Design the closure for the back of a robot's elbow reducer, which keeps its grease in. Heights count from the reducer's output face. The reducer's flange is 140 mm across and its back lies at 30 mm; twelve M5 screws on a 129 mm circle hold it to the arm against 500 N m at peak, and the closure may share them. Behind the flange a 112 mm body runs on to 46 mm, with an O-ring of 2 mm cord round it at 38 mm. A gear turns in its middle, flush with the end. A moulded cover leaves room up to about 60 mm. Grease is pumped in from the other side and needs a way out here that can be shut. Yearly need: 500.

The closure is a round cap with a brim, turned from 6061-T6 in two chuckings. Its 112 mm bore slides over the reducer's body and squeezes the O-ring, so the joint seals on a diameter and needs no gasket.

The brim is 5 mm thick and shares the twelve M5 screws. Together they must resist 500 / 0.0645 = 7.8 kN by friction, about 650 N each, so the brim has to be solid metal and flat.

The cup's wall is 3.5 mm. With a 5 mm wall its outside radius would be 61 mm, and the 8.5 mm screw heads reach in to 60.25. As it is they clear by 0.75 mm.

Inside, 3 mm stays free behind the turning gear. The 5 mm end brings the top to 54 mm, under the cover. An M5 hole 40 mm off centre lets old grease out and takes a plug, whose head still fits below 60 mm.

The model, in build123d:

```python
"""Elbow lid."""

import math
from typing import NamedTuple
from build123d import *

class Seat(NamedTuple):
    """A round machined seat: its floor lies on the plane, and it is cut over rise."""
    name: str
    plane: Plane
    d: float
    rise: float
    cored: float = 0  # the hole that is there before
    fit: bool = False  # H7, with a lead-in at its mouth
    stretch: float = 0  # between the centres of a seat with two round ends


class Holes(NamedTuple):
    """Holes from the plane down. kind: drill (through), blind, tap (blind), tap through, ream, or spot (a flat floor)."""
    name: str
    plane: Plane
    points: list
    d: float
    depth: float
    kind: str = "drill"


class Reducer(NamedTuple):
    """Heights count from the output face."""
    output_d: float
    spigot_d: float
    flange_d: float
    body_d: float
    seat: float
    flange: float
    length: float
    circle: float
    screw: int
    screws: int
    output_circle: float
    output_screw: int
    output_screws: int
    ratio: float


def ring(d, count, start=0.0):
    return [polar(d / 2, start + 360 * k / count) for k in range(count)]


def polar(r, angle):
    return r * math.cos(math.radians(angle)), r * math.sin(math.radians(angle))


def facing(origin, normal):
    return Plane(origin, x_dir=(0, 1, 0) if abs(normal[0]) > 0.5 else (1, 0, 0), z_dir=normal)


def up(z, x=0.0, y=0.0):
    return facing((x, y, z), (0, 0, 1))


CENTRE = [(0, 0)]
PITCH = {3: 0.5, 4: 0.7, 5: 0.8, 6: 1.0, 8: 1.25, 12: 1.75, 16: 2.0, 20: 1.5}  # M20 x 1.5 is the conduit thread of EN 60423
CLEAR = {3: 3.4, 4: 4.5, 5: 5.5, 6: 6.6, 8: 9.0, 16: 18.0}
LEAD_IN = 0.5
ELBOW = Reducer(104, 118, 140, 112, 18, 30, 46, 129, 5, 12, 86, 8, 8, 141)
LID_T = 5
LID_ROOM = 3
LID_OUTLET = [polar(40, 270)]


def broken(profile, size=LEAD_IN):
    """A turned profile of (diameter, height), drawn anticlockwise, with its square outer corners chamfered."""
    out = []
    for a, b, c in zip(profile[-1:] + profile[:-1], profile, profile[1:] + profile[:1]):
        u, v = Vector((b[0] - a[0]) / 2, b[1] - a[1]), Vector((c[0] - b[0]) / 2, c[1] - b[1])
        if b[0] > 0 and u.cross(v).Z > 0 and abs(u.dot(v)) < 1e-9 and min(u.length, v.length) >= 3 * size:
            u, v = u.normalized() * size, v.normalized() * size
            out += [(b[0] - 2 * u.X, b[1] - u.Y), (b[0] + 2 * v.X, b[1] + v.Y)]
        else:
            out.append(b)
    return out


def turned(profile, plane=Plane.XY, mode=Mode.ADD):
    with BuildSketch(Plane(plane.origin, x_dir=plane.x_dir, z_dir=-plane.y_dir)) as half:
        Polygon(*[(d / 2, z) for d, z in profile], align=None)
    revolve(half.sketch, Axis(plane.origin, plane.z_dir), mode=mode)


def disc(d, z0, z1, plane=Plane.XY, points=CENTRE, mode=Mode.ADD):
    with BuildSketch(plane.offset(z0)) as circles:
        with Locations(*points):
            Circle(d / 2)
    extrude(circles.sketch, z1 - z0, dir=plane.z_dir, mode=mode)


def machine(features):
    """Cuts the seats and holes out of the piece that is being built."""
    with BuildPart(mode=Mode.PRIVATE) as drills:
        for f in features:
            if isinstance(f, Holes):
                disc(f.d, -f.depth, 0, f.plane, f.points)
                if f.kind == "tap":
                    disc(f.d - PITCH[f.d], -f.depth - 3 * PITCH[f.d], -f.depth, f.plane, f.points)
    for f in features:
        if isinstance(f, Seat) and f.stretch:
            with BuildSketch(f.plane) as face:
                SlotCenterToCenter(f.stretch, f.d, rotation=90)
            extrude(face.sketch, f.rise, mode=Mode.SUBTRACT)
        elif isinstance(f, Seat):
            mouth = [(f.d, f.rise - LEAD_IN), (f.d + 2 * LEAD_IN, f.rise)] if f.fit else [(f.d, f.rise)]
            turned([(0, 0), (f.d, 0), *mouth, (0, f.rise)], f.plane, Mode.SUBTRACT)
    if drills.part:
        add(drills.part, mode=Mode.SUBTRACT)


def case_holes(r):
    return ring(r.circle, r.screws, 15 if r.screws == 12 else 0)


def lid_profile(r):
    top = r.length + LID_ROOM
    return broken([(r.body_d, r.flange), (r.flange_d, r.flange), (r.flange_d, r.flange + LID_T), (r.body_d + 7, r.flange + LID_T), (r.body_d + 7, top + LID_T),
                   (0, top + LID_T), (0, top), (r.body_d, top)])


def lid_holes(r):
    return [Holes("bolt ring", up(r.flange + LID_T), case_holes(r), CLEAR[r.screw], LID_T),
            Holes("grease outlet", up(r.length + LID_ROOM + LID_T), LID_OUTLET, 5, LID_T, "tap through")]


profile = lid_profile(ELBOW)
features = lid_holes(ELBOW)

with BuildPart() as p:
    turned(profile)
    machine(features)

result = p.part
```
